- Clear pane in the roof of a surge protector's plug. Through it an electrician reads a green or red flag.
- Datum: the pane's seat in the roof, z 0, centred on the opening, in mm.
- Opening: 4.4 x 7, corner radius 0.4. At each short end is a ledge 0.5 wide; between the ledges the hole goes through, 4.4 x 6.
- The roof around it is arched: its outer face lies 1.0 above the seat along one long edge and 1.4 along the other. The pane should lie flush.
- Under the seat the roof is 0.9 thick.
- The flag moves below and comes up to 1.6 under the seat. Nothing may touch it.
- A thumb pushing the plug home can put 25 N on the pane.
- It must stay in for life, from -40 to 80 °C, beside a spark gap.
- 30,000 a year.

The flag leaves only 1.6 mm beneath the seat, too little for a screw or a deep clip. The pane therefore has two short legs whose ends are melted outward under the roof. The finished heads are 0.4 mm thick and end 1.3 mm below the seat, 0.3 mm clear of the flag.

Polycarbonate in a V0 grade is clear, tough in the cold and melts cleanly for staking. It is injection moulded.

The pane is 4.2 x 6.8 mm, 0.1 mm clear all round, and rests on both ledges. Its top follows the roof's arch, so it is 1.0 to 1.4 mm thick. Under a thumb it sees about 25 x 6.4 / 8 = 20 Nmm over 1.0 mm³, or 20 MPa, well within polycarbonate's strength.

The legs are 3 x 1.2 mm and stand near the short ends, leaving 3.4 mm of clear view between them. Each head reaches 0.6 mm under the roof.

The part in FreeCAD (millimetres):

```python
"""Window."""

import FreeCAD as App
import Part
from FreeCAD import Vector

SIDES = (-1, 1)
WALL = 1.2
MODULE = 17.8
ROOF = [(-25, 69.9), (-11.4, 73.4), (-1.1, 74.5), (1.6, 71.7), (11.8, 70.6), (25, 66.9)]
WINDOW_X, WINDOW, WINDOW_Z, LEDGE_T = -4, (4.4, 7), 73.1, 0.9


def box(x, y, z):
    """A box between limits."""
    spans = (x, y, z)
    size = [abs(end - start) for start, end in spans]
    return Part.makeBox(*size, Vector(*[min(span) for span in spans]))


def both(half):
    return -half, half


def under_roof(drop):
    """All that lies under the hood's stepped top, lowered by `drop`."""
    points = [Vector(x - 0.4 * drop, 0, z - drop) for x, z in ROOF]
    first, last = points[0], points[-1]
    edges = [
        Part.Arc(*points[:3]).toShape(),
        Part.makeLine(points[2], points[3]),
        Part.Arc(*points[3:]).toShape(),
        Part.makeLine(last, Vector(last.x, 0, 0)),
        Part.makeLine(Vector(last.x, 0, 0), Vector(first.x, 0, 0)),
        Part.makeLine(Vector(first.x, 0, 0), first),
    ]
    return Part.Face(Part.Wire(edges))


staked = True

leg, head, head_t = WINDOW[1] / 2 - 1.8, 1.9, 0.4
window = box(both(WINDOW[0] / 2 - 0.1), both(WINDOW[1] / 2 - 0.1), (0, 3))
corners = [e for e in window.Edges if e.BoundBox.XLength < 0.1 and e.BoundBox.YLength < 0.1]
window = window.makeFillet(0.4, corners)
roof = under_roof(0).translated(Vector(-WINDOW_X, -MODULE, -WINDOW_Z))
window = window.common(roof.extrude(Vector(0, 2 * MODULE, 0)))

legs = []
for s in SIDES:  # legs, heat-staked under the roof
    legs.append(box(both(1.5), (s * leg, s * (leg + WALL)), (0, -LEDGE_T - head_t * (1 if staked else head / WALL))))
    if staked:
        legs.append(box(both(1.5), (s * leg, s * (leg + head)), (-LEDGE_T, -LEDGE_T - head_t)))

result = window.multiFuse(legs).removeSplitter()
Part.show(result)
```
